Design the small gear that sits on the servo of a camera head and turns its pan or tilt axis. The large gear is brass: module 1, 68 teeth, 20°, 6 mm wide, at 44 mm centres for pan and 44.2 mm for tilt. One pinion must serve both.

From the servo's front face, the large gear's teeth lie at 8 to 14 mm. The servo's shaft is 6 mm in diameter, ends at 22 mm and has a flat from 6 mm outward, 2.5 mm from its centre. The camera axis needs up to 6.6 Nm at 10° a second, both ways, with little play. It runs inside a sealed housing. The year's need is 120.

Centres of 44 mm with 68 teeth leave 20 teeth on the pinion, enough to avoid undercut. The extra 0.2 mm at the tilt axis only adds a little play, so the same teeth do for both.

The load is 6.6/0.034 = 194 N on a tooth. Over the 6 mm in mesh, bending is 194/(6 × 1 × 0.32) = 101 MPa. The pinion turns 3.4 times as often as the brass gear, so it is the harder of the two: 42CrMo4.

The teeth are 7 mm wide, which covers the gear with 0.5 mm to spare each side. Beyond them is a 16 mm hub, smaller than the 17.5 mm root, so the hob runs out over it. An M3 set screw in the hub presses on the shaft's flat. Alone it is too weak: the pinion takes 6.6/3.4 = 1.94 Nm, or 647 N at the shaft's surface, and such a screw slips at about 800 N, a margin of only 1.2 under a load that reverses. So the pinion is also bonded to the shaft with retaining compound: 210 mm² of bore at 10 MPa hold 210 × 10 × 0.003 = 6.3 Nm, 3.2 times the need. Bore and shaft are degreased first, and the screw holds the pinion in place while the compound cures. From then on, pinion and servo are replaced together. The whole is 14 mm long and ends within the shaft. The blank is turned and its 6 mm bore reamed before hobbing.

The part in FreeCAD (millimetres):

```python
"""Camera pinion. z = 0 is its toothed end, 7.5 mm in front of the servo's front face; z points away from the servo."""

import math
import FreeCAD as App
import Part
from FreeCAD import Vector

PINION_TEETH = 20
X = Vector(1, 0, 0)
Z = Vector(0, 0, 1)


def polar(length, angle):
    return Vector(length * math.cos(math.radians(angle)), length * math.sin(math.radians(angle)), 0)


def teeth(module, count, backlash):
    """Outline of an involute gear with a tooth on +x."""
    pitch = module * count / 2
    base, tip, root = pitch * math.cos(math.radians(20)), pitch + module, pitch - 1.25 * module

    def half(r):
        press = math.acos(min(base / r, 1))
        return math.degrees((math.pi * module / 2 - backlash) / (2 * pitch) + math.tan(math.radians(20)) - math.radians(20) - math.tan(press) + press)

    flank = (max(root, base), pitch, tip)
    edges = []
    for i in range(count):
        at = 360 * i / count
        rising = [polar(r, at - half(r)) for r in flank]
        falling = [polar(r, at + half(r)) for r in reversed(flank)]
        if root < base:
            edges.append(Part.makeLine(polar(root, at - half(base)), rising[0]))
        edges.append(Part.Arc(*rising).toShape())
        edges.append(Part.makeLine(rising[-1], falling[0]))
        edges.append(Part.Arc(*falling).toShape())
        if root < base:
            edges.append(Part.makeLine(falling[-1], polar(root, at + half(base))))
        edges.append(Part.makeLine(polar(root, at + half(root)), polar(root, at + 360 / count - half(root))))
    return Part.Face(Part.Wire(edges))


def make_camera_pinion():
    pinion = teeth(1, PINION_TEETH, 0.08).extrude(Z * 7)
    pinion = pinion.fuse(Part.makeCylinder(16 / 2, 14)).removeSplitter()
    # reamed, and bonded to the servo's shaft with retaining compound
    pinion = pinion.cut(Part.makeCylinder(6 / 2, 16, Vector(0, 0, -1)))
    return pinion.cut(Part.makeCylinder(3 / 2, 10, Vector(0, 0, 10.5), X))


result = make_camera_pinion()
Part.show(result)
```
